The elbow of a robot arm ends at the rear in an open barrel, Ø158 outside and Ø146 inside, with a motor and its connectors in it. A cover must keep dust out and come off when the motor is changed. The barrel's end is flat and has four M4 threads on a 144 mm circle, 90° apart, in small bosses. A ring of self-adhesive foam, 2 mm thick, goes between and is squeezed by a third. The motor ends 55 mm inside, so nothing stands out of the barrel. The only loads are the screws and a knock from a hand or a tool. Make 400 a year.

Since nothing stands out of the barrel, a flat disc will do, and it needs no forming tool. I laser cut it from 2 mm aluminium sheet, which takes a knock better than thin plastic and won't rust if its paint is scratched.

It is Ø158, flush with the barrel, so no edge sticks out to catch a cable. The four holes are Ø4.5 on the 144 mm circle, which leaves 4.7 mm of metal to the rim. The disc stays plain otherwise: the foam makes up for small unevenness, so the joint needs no machined groove. Its edges are tumbled before painting, because people handle it at each service.

CAD program (OpenSCAD, mm):

```openscad
// Rear cover.

$fn = 360;

CLEAR = 4.5;  // M4
BARREL_D = 158;
BARREL_BORE = 146;
SHELL_T = 2;

module rear_cover_flat() {
    difference() {
        circle(d = BARREL_D);
        for (a = [0 : 90 : 270])
            rotate(a)
                translate([(BARREL_BORE - 2) / 2, 0])
                    circle(d = CLEAR);
    }
}

linear_extrude(SHELL_T)
    rear_cover_flat();
```
